A cable lug's aluminium body has a 23.25 mm round bore for the conductor, and this part comes down into it at right angles to press the strands against the floor. Taking the bore's axis as datum, the body's top face is 19.7 mm up, and a 13/16-16 UN tapped hole (20.64 mm, 1.588 mm pitch) with a 0.7 mm deep countersink runs from there into the bore. Conductors range from 21 to 253 mm² of metal, and the smallest must be gripped before the part touches the bore. The part must also lift clear of the bore while still held, standing no more than 25 mm above the top face. A 3/8 in hex key turns it with 42.4 N·m, which gives 12 kN on the cable, at most 16. The joint warms by some 60 K daily in dry air and must stay tight. Yearly need: 50,000.

Steel would grow less than the body and slacken the clamp when warm, so I use aluminium 6061-T6. It is cold formed from T4 wire with the socket punched, thread rolled, then aged, tin plated and waxed.

Soft metal needs a deep socket. At 17 mm, with a countersunk mouth, 15.3 mm of flats carry the key at a peak of 2 × 42,400 / (15.3 × 5.54²) = 180 MPa, against a yield of 240.

A flat nose would land on the bore's flanks with 49 mm² still open, and the smallest cable could spread out and stay loose. A dome of 12.5 mm radius inside a 17.6 mm rim leaves under 10 mm². Its 8.5 mm flat tip keeps the screw to 23.7 mm, so it stands 15.6 mm above the body when clear of the bore.

The thread tapers to the rim over 2.3 mm, which keeps it off the bore's flanks. The top chamfer is only 1 mm long, so that some thread stays in the roof all round on the smallest cable.

The model, in OpenSCAD:

```openscad
// Wire screw, nose down, with the middle of its top face at the origin, not the bore's axis.

$fn = 96;

THREAD_D = 20.64;
SHANK_LENGTH = 20.8;  // from the top face to the rim of the nose
END_D = 17.6;  // top face and rim of the nose
TOP_CHAMFER = 1;  // along the axis; short, so that the thread stays in the roof over a small cable
LEAD_LENGTH = 2.3;  // the thread tapers to the rim as steeply as the bore's flanks, and stays clear of them
DOME_RADIUS = 12.5;  // follows the bore, so that the gap narrows outward and gathers the strands
TIP_D = 8.5;  // a flat that keeps the nose short; seated, it leaves half the section of 4 AWG open
SOCKET_AF = 9.6;  // for a 3/8 in hex key, ASME B18.3
SOCKET_CSK_D = 13;
SOCKET_DEPTH = 17;  // deep, so that the key doesn't strip the aluminium
SOCKET_POINT = 1.5;  // conical floor
RIM_Z = -SHANK_LENGTH;
DOME_Z = RIM_Z + sqrt(pow(DOME_RADIUS, 2) - pow(END_D / 2, 2));  // the dome's centre
SCREW_LENGTH = sqrt(pow(DOME_RADIUS, 2) - pow(TIP_D / 2, 2)) - DOME_Z;

DOME_STEPS = 12;
eps = 0.01;

// Shank with a chamfered top, a tapered lead and a flat-tipped dome
module shank() {
    rim_angle = asin(END_D / 2 / DOME_RADIUS);
    tip_angle = asin(TIP_D / 2 / DOME_RADIUS);
    rotate_extrude()
        polygon(concat(
            [
                [TIP_D / 2, -SCREW_LENGTH],
                [0, -SCREW_LENGTH],
                [0, 0],
                [END_D / 2, 0],
                [THREAD_D / 2, -TOP_CHAMFER],
                [THREAD_D / 2, RIM_Z + LEAD_LENGTH],
                [END_D / 2, RIM_Z]
            ],
            [
                for (i = [1 : DOME_STEPS - 1])
                    let (a = rim_angle + (tip_angle - rim_angle) * i / DOME_STEPS)
                    [DOME_RADIUS * sin(a), DOME_Z - DOME_RADIUS * cos(a)]
            ]
        ));
}

// Hex socket with a countersunk mouth and a conical floor
module socket() {
    translate([0, 0, -SOCKET_DEPTH])
        cylinder(h = SOCKET_DEPTH + eps, r = SOCKET_AF / 2 / cos(30), $fn = 6);
    translate([0, 0, -SOCKET_CSK_D / 2])
        cylinder(h = SOCKET_CSK_D / 2 + eps, r1 = 0, r2 = SOCKET_CSK_D / 2 + eps);
    // Pointed at both ends, to reach up into the hex
    translate([0, 0, -SOCKET_DEPTH])
        rotate_extrude()
            polygon([[0, -SOCKET_POINT], [SOCKET_AF / 2, 0], [0, SOCKET_POINT]]);
}

difference() {
    shank();
    socket();
}
```
